- Deck across the middle of a drone's equipment box. It carries electronics, and lifts two connectors to foam gaskets under the lid.
- Datum: box centre on its underside; z up.
- Box: walls 162 mm apart, batteries from y = ±84. Supports at z = 84: a ledge on each bulkhead, from y = ±71.5 outwards, and bosses with screws at (±75, ±29) and (±75, ±75).
- Below: a radio receiver, 84 × 72 mm, 0.26 kg with fan, top at z = 81, screws at (±35, ±29). Its side ports, at (±42, ±11), must be reached by hand, and its warm air must rise.
- Above: a flight controller on dampers at (±25, ±15).
- Power-key socket: 54 × 14 mm, 24 deep, flange underside at z = 179.7, centred at (36, 70); two M3 screws from +y at x = 28 and 44, 12 mm below the flange's top. The key's grip reaches from z = 190 to 234.
- Antenna socket: 6.35 mm thread at (-17, -70), put in from below; its nut and a 20 mm gasket seat at z = 181.7.
- Two 6.5 mm battery leads pass at (16, 52) and (4, 52); the second comes from the battery at -y.
- 100 a year.

The deck is 161 mm square and 3 mm thick, which leaves 0.5 mm at each wall. Two ribs, 14 mm high, stiffen it across the box, and eight screws tie it to its supports.

The receiver hangs from four short columns that set it 3 mm below the deck. Hatches of 28 × 60 mm lie over its side ports, and two long openings of 136 × 21 mm let its warm air up.

The power key is pushed and pulled by hand 103 to 147 mm above the deck. Its socket therefore stands in a three-sided channel, which is far stiffer than posts. The open side lets leads in, and the closed one takes the screws. The antenna socket gets a 16 mm tube with a cable window.

Open eyes in the deck guide the battery leads, but alone they do not keep a tug from what the leads are soldered to: a 6.5 mm lead slides in its 6.7 mm eye, and the 5.5 mm mouths face -y, the way the lead at (4, 52) is pulled. A tongue, 24 mm wide and 14 mm high, therefore stands on the deck close behind both leads. A 2.5 mm cable tie for each lead passes round it, through a 4 mm hole in the tongue between the leads, and back round the tongue's end. Pulled tight, it grips the lead and keeps it in its eye, so that the deck takes the tug.

Tall thin walls, hidden columns and snap eyes in one piece suit sintered nylon; a mould would not pay at 100 a year.

The model, in build123d:

```python
"""Avionics tower. A ribbed deck, with a channel for the arming socket and a tube for the whip's."""

from build123d import *

CLEAR = {2: 2.4, 3: 3.4, 4: 4.5}  # ISO 273 holes
WALL = 2  # of plastic housings
PLATE_T = 2
FRAME_GAP = 8
LOWER_Z = 274
FORK_Z = LOWER_Z + PLATE_T
UPPER_Z = FORK_Z + FRAME_GAP
DECK_Z = UPPER_Z + PLATE_T
SMA_D = 6.35
MAIN_WIRE = 6.5
LID_WALL = 1.8
LID_TOP = 474
LOOP_X = 36
LOOP_Y = 70
ARMING = (54, 14)
ARMING_DEEP = 24
ARMING_FLANGE = (64, 24, 2)
WHIP_X = -17
WHIP_Y = -70
PYLON_SQUEEZED = 4.5
PYLON_D = 16
PYLON_CAP = 20
WELL_H = 84
MAIN_XS = (16, 4)
MAIN_Y = 52
TIE_HOLE = 4  # two 2.5 mm cable ties pass it side by side
TOWER_HALF, TOWER_T, TOWER_FEET, TOWER_RIB, TOWER_RIB_Y = 80.5, 3, [(75, 29), (75, 75)], (2.5, 14), 36  # a deck from wall to wall and bulkhead to bulkhead
TOWER_WAY, TOWER_WAY_Y, TOWER_WINDOW = (136, 21), 48.5, (20, 46)
TOWER_HATCH, TOWER_HATCH_X = (28, 60), 56  # fingers reach the receiver's ports through these
TOWER_Z = WELL_H + TOWER_T
PYLON_Z = LID_TOP - LID_WALL - PYLON_SQUEEZED - DECK_Z  # under the gaskets
RECEIVER_BOLT = (35, 29)
RECEIVER_Z = WELL_H - TOWER_T  # it hangs under the deck
PILOT_CASE = (38, 44, 18)
PILOT_BOLT = (25, 15)
DAMPER_D = 10
DAMPER_H = 12
MAST_WINDOW = (24, 8)
POD_SINK = 6.4
ON = (Align.CENTER, Align.CENTER, Align.MIN)
UNDER = (Align.CENTER, Align.CENTER, Align.MAX)
CUT = Mode.SUBTRACT


def four(x, y):
    return [(x, y), (-x, y), (-x, -y), (x, -y)]


def aim(at, way):
    """A place whose z points along way."""
    return Plane(at, z_dir=way).location


TOWER_BOLTS = [p for foot in TOWER_FEET for p in four(*foot)]
MAINS = [(x, MAIN_Y) for x in MAIN_XS]
ARMING_BOLTS = [(x, ARMING[1] / 2, -ARMING_DEEP / 2) for x in (8, -8)]

(long, wide), channel_top, eye = ARMING, PYLON_Z - ARMING_FLANGE[2], MAIN_XS[0] - MAIN_XS[1]
with BuildPart() as tower:
    with BuildSketch(Plane.XY.offset(WELL_H)):
        RectangleRounded(2 * TOWER_HALF, 2 * TOWER_HALF, WALL)
        with Locations((0, TOWER_WAY_Y), (0, -TOWER_WAY_Y)):
            RectangleRounded(*TOWER_WAY, 4, mode=CUT)
        RectangleRounded(*TOWER_WINDOW, 4, mode=CUT)
        with Locations((TOWER_HATCH_X, 0), (-TOWER_HATCH_X, 0)):
            RectangleRounded(*TOWER_HATCH, 4, mode=CUT)
        with Locations(*MAINS):
            with Locations((0, 2)):
                Rectangle(eye, eye + 2)
            Circle(MAIN_WIRE / 2 + 0.1, mode=CUT)
            Rectangle(MAIN_WIRE - 1, eye, align=(Align.CENTER, Align.MAX), mode=CUT)
    extrude(amount=TOWER_T)
    with Locations((0, TOWER_RIB_Y, TOWER_Z), (0, -TOWER_RIB_Y, TOWER_Z)):
        Box(2 * TOWER_HALF, *TOWER_RIB, align=ON)
    with Locations(Pos(sum(MAIN_XS) / 2, MAIN_Y + MAIN_WIRE / 2 + 0.25, TOWER_Z)):  # both main leads are tied to this tongue
        Box(2 * eye, *TOWER_RIB, align=(Align.CENTER, Align.MIN, Align.MIN))
        with Locations(aim((0, 0, TOWER_RIB[1] / 2), (0, 1, 0))):
            Cylinder(TIE_HOLE / 2, TOWER_RIB[0], align=ON, mode=CUT)
    with Locations(*[(x, y, TOWER_Z) for x, y in four(*RECEIVER_BOLT)]):
        Cylinder(DAMPER_D / 2, TOWER_Z - RECEIVER_Z, align=UNDER)
        CounterBoreHole(CLEAR[3] / 2, POD_SINK / 2, TOWER_T, TOWER_Z - RECEIVER_Z)
    with Locations(*[(x, y, TOWER_Z) for x, y in TOWER_BOLTS + four(*PILOT_BOLT)]):
        Hole(CLEAR[3] / 2, TOWER_T)
    with BuildSketch(Plane((LOOP_X, LOOP_Y, TOWER_Z))):
        Rectangle(long + 0.6 + 2 * WALL, wide + 2 * WALL)
        with Locations((0, -WALL / 2)):
            Rectangle(long + 0.6, wide + WALL, mode=CUT)
    extrude(amount=channel_top - TOWER_Z)
    with Locations(Pos(LOOP_X, LOOP_Y, PYLON_Z)):
        with Locations(*[aim(at, (0, 1, 0)) for at in ARMING_BOLTS]):
            Cylinder(CLEAR[3] / 2, WALL, align=ON, mode=CUT)
    with Locations((WHIP_X, WHIP_Y, PYLON_Z)):
        Cylinder(PYLON_D / 2, PYLON_Z - TOWER_Z, align=UNDER)
        Cylinder(PYLON_CAP / 2, WALL, align=UNDER)
        Hole(SMA_D / 2 + 0.15, WALL)
    with Locations((WHIP_X, WHIP_Y, WELL_H)):
        Cylinder(PYLON_D / 2 - WALL, PYLON_Z - WALL - WELL_H, align=ON, mode=CUT)
    with BuildSketch(Plane.XZ.offset(-WHIP_Y)):
        with Locations((WHIP_X, TOWER_Z + DAMPER_H + PILOT_CASE[2])):
            SlotOverall(*MAST_WINDOW, rotation=90)
    extrude(amount=-PYLON_D / 2, mode=CUT)

result = tower.part
```
